- Foot of a 965 kg palletizing robot. Datum: floor and vertical waist axis, x forward.
- Floor: eight M24 bolts at (±235, ±310) and (±310, ±235) mm; two 25 mm locating sleeves at (280, −280) and (−280, 280).
- Waist reducer: face 257 mm high, 330 mm pilot 5 mm deep, twelve M16 screws from below on a 240 mm circle from 0°, a 10 mm dowel on it at 15°. Oil leaves at radius 140, 165°.
- Cable tube: 100 mm foot, let 6 mm into that face.
- Connector box: face at x = −362, centre 96 mm high, four M8 at 250 × 110 mm, cable opening 190 × 90 mm. An M5 earth screw sits in the same face, on bare metal, at y = −117, 96 mm high.
- Stop pin on the turning part: 56 mm across, radius 254, reaching down to 324 mm. At zero it stands behind; it must be stopped by 166° either way. Crash force 110 kN.
- Fork-lift pockets: four M20 screws at (±300, ±110) mm, in the roof's top, 188 mm high.
- Zeroing: a 10 mm gauge pin comes down through the turning part's deck at x = 268, y = 0, into the stop lug.
- Peak loads: 6,000 N m about the axis, 16,000 N m tilting.
- 500 a year.

The tilting moment needs widely spread bolts, and the reducer needs a stiff round seat above them. Ductile iron, sand-cast over one large core, gives both in one piece. The core leaves the underside open, so the twelve screws can be reached from below.

Walls are about 20 mm and the roof 24 mm. The neck is about 40 mm thick, as is the flange under the screws. The feet are 35 mm thick. At 16,000 N m the worst floor bolt sees about 10 kN, which is little for M24.

The stop lug is 96 × 76 mm at its root and rises to 366 mm, so it overlaps the pin by 42 mm. A crash bends it with 110 kN × 157 mm, about 200 MPa, and a 24 mm rib under the roof backs it. The pilot and dowel hole are finished in one set-up, within 0.04 mm.

The model, in FreeCAD:

```python
"""Base."""

import math
import FreeCAD as App
import Part
from FreeCAD import Vector

COARSE = {3: 0.5, 4: 0.7, 5: 0.8, 6: 1, 8: 1.25, 10: 1.5, 12: 1.75, 16: 2, 20: 2.5}
CLEARANCE = {3: 3.4, 4: 4.5, 5: 5.5, 6: 6.6, 8: 9, 10: 11, 12: 13.5, 16: 17.5, 24: 26}
DRAFT, STOCK = 1.5, 3  # of castings
LEAD_IN = 0.8
DOWEL = (10, 30)
X, Y, Z = Vector(1, 0, 0), Vector(0, 1, 0), Vector(0, 0, 1)
HERE, FLIP = App.Placement(), App.Placement(Vector(), App.Rotation(X, 180))


class Holes:
    """Like holes. Z of each place points out of the metal; with a pitch they are tapped to depth."""

    def __init__(self, places, d, depth, pitch=0, blind=False):
        self.places, self.d, self.depth, self.pitch, self.blind = places, d, depth, pitch, blind


class Seat:
    """Bores with a lead-in, opened from a cored hole, each in a machined face that has `rise` of metal on it."""

    def __init__(self, places, d, depth, cored=0, face=0, rise=STOCK):
        self.places, self.d, self.depth, self.cored, self.face, self.rise = places, d, depth, cored, face, rise


def tapped(places, d, depth, blind=True, pitch=None):
    return Holes(places, d, depth, pitch or COARSE[d], blind)


def clear(places, d, depth):
    return Holes(places, CLEARANCE[d], depth)


def dowel_holes(places, size=DOWEL):
    return Holes(places, size[0], size[1] / 2 + 1, blind=True)


def pos(x, y, z):
    return App.Placement(Vector(x, y, z), App.Rotation())


def up(z):
    return pos(0, 0, z)


def spots(points, z=0, on=HERE):
    return [on * pos(x, y, z) for x, y in points]


def grid(dx, dy):
    return [(x * dx / 2, y * dy / 2) for x in (-1, 1) for y in (-1, 1)]


def polar(length, angle):
    return length * math.cos(math.radians(angle)), length * math.sin(math.radians(angle))


def bolt_circle(count, d, start=0):
    return [polar(d / 2, start + 360 * k / count) for k in range(count)]


def radial(angle, radius, z):
    """A place on the side of a round piece."""
    return App.Placement(Vector(), App.Rotation(Z, angle)) * App.Placement(Vector(radius, 0, z), App.Rotation(Y, 90))


RECESS = 5
WAIST_CARRIER_BOLTS = bolt_circle(12, 240)
WAIST_DOWEL = [polar(120, 15)]
DRAIN, DRAIN_R, DRAIN_ANGLE = 10, 140, 165  # the waist's oil leaves from under its lower main bearing
DRAIN_AT = pos(*polar(DRAIN_R, DRAIN_ANGLE), 0)
WAIST_CARRIER = 330
OIL_THREAD = 16
OIL_PITCH = 1.5
BASE_HALF, BASE_ARM, BASE_WAIST, BASE_SLOPE = 360, 168, (262, 186), 6
BASE_PARTING, BASE_TOP, BASE_WALL, BASE_ROOF = 8, 188, 19, 24  # deep enough for the connector box behind it
FOOT_FROM, FOOT_TO, FOOT_CORNER, FOOT_TOP = 150, 352, 95, 35
NECK_D, NECK_TOP, NECK_ROOM, NECK_FLOOR = 356, 262, 296, 215
NECK_COLLAR = (372, 220)  # diameter, top
WAIST_Z = NECK_TOP - RECESS
BLOCK_R, SIDE_BLOCK, STOP_LUG = 268, (92, 104, 320), (96, 76, 366)  # radial, across, top
LUG_RIB = (24, 70)  # under the stop lug: thick, deep
RANGE_PADS, RANGE_PAD = [a for a in range(18, 360, 18) if abs(a % 180 - 90) > 18], (44, 46, 6)  # seats for range blocks
BOX_FACE, BOX_PAD, CABLE_DOOR = 362, (300, 176), (190, 90)
BOX_AXIS = 96
BOX_WALL_AT = App.Placement(Vector(-BOX_FACE, 0, BOX_AXIS),
                            App.Rotation(Vector(0, -1, 0), Vector(0, 0, 1), Vector(-1, 0, 0), "ZXY"))
BOX_BOLTS = grid(250, 110)
ANCHORS = Holes(spots(grid(470, 620) + grid(620, 470), FOOT_TOP - 2), CLEARANCE[24], FOOT_TOP)
ANCHOR_FACES = Seat(ANCHORS.places, 0, 0, face=48, rise=2)
GUIDE_HOLES = Holes(spots([(-280, -280), (280, 280)], on=FLIP), 25, 16, blind=True)  # for the floor's two sleeves
BASE_FIXTURE = Holes(spots(grid(500, 500), FOOT_TOP), 9, FOOT_TOP + STOCK)
BASE_SEAT = Seat([up(NECK_TOP)], WAIST_CARRIER, RECESS, 86, NECK_D + 4)
TUBE_SEAT = Seat([up(WAIST_Z)], 100, 6, BASE_SEAT.cored)
NECK_FACES = Seat(spots(WAIST_CARRIER_BOLTS, on=up(NECK_FLOOR + 2) * FLIP), 0, 0, face=30, rise=2)
NECK_HOLES, NECK_DOWEL = clear(spots(WAIST_CARRIER_BOLTS, WAIST_Z), 16, WAIST_Z - NECK_FLOOR), dowel_holes(spots(WAIST_DOWEL, WAIST_Z))
DRAIN_Z = (NECK_FLOOR + WAIST_Z) / 2
DRAIN_TAP = tapped([radial(DRAIN_ANGLE, NECK_D / 2 + 1, DRAIN_Z)], OIL_THREAD, 14, pitch=OIL_PITCH)
DRAIN_WAYS = [Holes([DRAIN_AT * up(WAIST_Z)], DRAIN, WAIST_Z - DRAIN_Z, blind=True),
              Holes(DRAIN_TAP.places, DRAIN + 2, NECK_D / 2 - DRAIN_R + 8, blind=True)]
BASE_ZERO = dowel_holes([pos(BLOCK_R, 0, STOP_LUG[2])])  # at zero, a gauge pin through the deck enters the stop lug
LIFTING_TAPS = tapped(spots(grid(600, 220), BASE_TOP), 20, BASE_ROOF, False)  # for the fork-lift pockets
BOX_TAPS = tapped(spots(BOX_BOLTS, on=BOX_WALL_AT), 8, 14)
BASE_EARTH = (117, 0)
EARTH_TAP = tapped(spots([BASE_EARTH], on=BOX_WALL_AT), 5, 10)


def outline(corners, z, inset=0):
    """A wire through corners (x, y, radius), which run counterclockwise, moved inward by the inset."""
    points = [Vector(x, y, z) for x, y, _ in corners]
    arcs = []
    for k, corner in enumerate(points):
        back = (points[k - 1] - corner).normalize()
        on = (points[(k + 1) % len(points)] - corner).normalize()
        inward = (back + on).normalize()
        half = back.getAngle(on) / 2
        shift = inset if on.cross(back).z > 0 else -inset
        radius = corners[k][2] - shift if corners[k][2] else 0
        tip = corner + inward * (shift / math.sin(half))
        reach = radius / math.tan(half)
        middle = tip + inward * (radius / math.sin(half) - radius)
        arcs.append((tip + back * reach, middle, tip + on * reach))
    edges = []
    for k, (start, middle, end) in enumerate(arcs):
        if corners[k][2]:
            edges.append(Part.Arc(start, middle, end).toShape())
        edges.append(Part.LineSegment(end, arcs[(k + 1) % len(arcs)][0]).toShape())
    return Part.Wire(edges)


def oblong(length, width, radius=0, at=(0, 0)):
    return [(at[0] + x * length / 2, at[1] + y * width / 2, radius) for x, y in ((-1, -1), (1, -1), (1, 1), (-1, 1))]


def prism(corners, z0, z1, draft=0):
    """A body with this outline at z0, drafted toward z1."""
    inset = abs(z1 - z0) * math.tan(math.radians(draft))
    return Part.makeLoft([outline(corners, z0), outline(corners, z1, inset)], True, True)


def edges_at(shape, z):
    return [e for e in shape.Edges if all(abs(v.Z - z) < 1e-4 for v in e.Vertexes)]


def slab(corners, z0, z1, parting, edge=0, draft=DRAFT):
    """A cast body with this outline at the parting, drafted toward z0 and z1, where its edges are rounded."""
    ends = [z for z in (z0, z1) if z != parting]
    body = prism(corners, parting, ends[0], draft)
    for z in ends[1:]:
        body = body.fuse(prism(corners, parting, z, draft)).removeSplitter()
    if edge:
        body = body.makeFillet(edge, [e for z in ends for e in edges_at(body, z)])
    return body


def round_slab(d, z0, z1, edge=0):
    """A round cast body, drafted from z0 toward z1, where its edge is rounded."""
    inset = (z1 - z0) * math.tan(math.radians(DRAFT))
    body = Part.makeCone(d / 2, d / 2 - inset, z1 - z0, Vector(0, 0, z0))
    return body.makeFillet(edge, edges_at(body, z1)) if edge else body


def turned(shape, angle):
    return shape.rotated(Vector(), Z, angle)


def drill(body, *sets):
    """Cuts holes in a part."""
    for holes in sets:
        tools = [Part.makeCylinder(holes.d / 2, holes.depth, Vector(0, 0, -holes.depth))]
        below = 3 * holes.pitch * holes.blind
        if below:
            tools.append(Part.makeCylinder(round(holes.d - holes.pitch, 1) / 2, below, Vector(0, 0, -holes.depth - below)))
        body = body.cut([tool.transformed(place.toMatrix()) for place in holes.places for tool in tools])
    return body


def bore(body, *seats):
    """Cuts faces and seats in a part."""
    for seat in seats:
        r, top = seat.d / 2, seat.rise + 1
        half = [(0, top), (seat.face / 2, top), (seat.face / 2, 0)] if seat.face else [(0, 0)]
        half += [(r + LEAD_IN, 0), (r, -LEAD_IN), (r, -seat.depth), (0, -seat.depth)] if seat.d else [(0, 0)]
        points = [Vector(x, 0, z) for x, z in half]
        tool = Part.Face(Part.makePolygon(points + points[:1])).revolve(Vector(), Z, 360)
        body = body.cut([tool.transformed(place.toMatrix()) for place in seat.places])
    return body


def blend(body, shape, z, radius):
    """Adds a boss or rib to a casting, with a fillet where they meet at z."""
    box = shape.BoundBox
    body = body.fuse(shape).removeSplitter()
    return body.makeFillet(radius, [e for e in edges_at(body, z) if box.isInside(e.CenterOfMass)])


def base_plan(inset=0):
    """A cross with a bay for each foot."""
    far, near = BASE_WAIST[0] - inset * 0.55, BASE_WAIST[1] - inset * 0.9
    tip, arm = BASE_HALF - inset, BASE_ARM - inset
    quarter = [(tip, arm, 44 - inset), (far, near, 20 + inset), (near, far, 20 + inset), (arm, tip, 44 - inset)]
    return [(x * c - y * s, x * s + y * c, r) for c, s in ((1, 0), (0, 1), (-1, 0), (0, -1)) for x, y, r in quarter]


def base_outside():
    foot = [(FOOT_FROM, FOOT_FROM, 10), (FOOT_TO, FOOT_FROM, 10), (FOOT_TO, FOOT_TO, FOOT_CORNER), (FOOT_FROM, FOOT_TO, 10)]
    base = slab(base_plan(), BASE_PARTING, BASE_TOP, BASE_PARTING, 10, BASE_SLOPE)
    base = blend(base, round_slab(NECK_COLLAR[0], BASE_TOP - 2, NECK_COLLAR[1], 3), BASE_TOP, 10)
    base = base.fuse(round_slab(NECK_D + 4, BASE_TOP - 2, NECK_TOP + STOCK)).removeSplitter()
    for angle, (length, width, top) in ((0, STOP_LUG), (90, SIDE_BLOCK), (270, SIDE_BLOCK)):
        block = slab(oblong(length, width, 14, (BLOCK_R, 0)), BASE_TOP - 2, top, BASE_TOP - 2, 6)
        base = blend(base, turned(block, angle), BASE_TOP, 8)
    pad = slab(oblong(*RANGE_PAD[:2], 6, (BLOCK_R - 14, 0)), BASE_TOP - 2, BASE_TOP + RANGE_PAD[2], BASE_TOP - 2, draft=20)
    base = base.fuse([turned(pad, angle) for angle in RANGE_PADS]).removeSplitter()
    foot = slab(foot, -STOCK, FOOT_TOP, BASE_PARTING, 2.5)
    base = base.fuse([turned(foot, angle) for angle in (0, 90, 180, 270)]).removeSplitter()
    box_pad = prism(oblong(40, BOX_PAD[0], 6, (20 - BOX_FACE, 0)), BASE_PARTING, BOX_PAD[1])
    return base.fuse(box_pad).removeSplitter()


def base_room():
    roof = BASE_TOP - BASE_ROOF
    room = slab(base_plan(BASE_WALL), -STOCK, roof, -STOCK, 6, BASE_SLOPE)
    room = blend(room, round_slab(NECK_ROOM, BASE_TOP / 2, NECK_FLOOR, 6), roof, 10)
    pocket = oblong(*(size - 2 * BASE_WALL for size in SIDE_BLOCK[:2]), 12, (BLOCK_R, 0))
    pocket = slab(pocket, BASE_TOP - 40, SIDE_BLOCK[2] - BASE_WALL, BASE_TOP - 40, 5)
    for angle in (90, 270):
        room = blend(room, turned(pocket, angle), roof, 5)
    room = room.cut(slab(oblong(LUG_RIB[0], 2 * BASE_HALF, at=(BLOCK_R, 0)), roof - LUG_RIB[1], roof + 2, roof + 2, 6))
    room = room.fuse(Part.makeCylinder(BASE_SEAT.cored / 2, NECK_TOP + 40)).removeSplitter()
    door = prism(oblong(*CABLE_DOOR, 20), -70, 10).transformed(BOX_WALL_AT.toMatrix())
    return room.fuse(door).removeSplitter()


base = base_outside().cut(base_room())
base = base.cut(Part.makeBox(1000, 1000, 50, Vector(-500, -500, -50)))
base = bore(base, BASE_SEAT, TUBE_SEAT, ANCHOR_FACES, NECK_FACES)
base = drill(base, ANCHORS, GUIDE_HOLES, BASE_FIXTURE, NECK_HOLES, NECK_DOWEL, DRAIN_TAP, *DRAIN_WAYS, BASE_ZERO, LIFTING_TAPS, BOX_TAPS, EARTH_TAP)

result = base.removeSplitter()
Part.show(result)
```
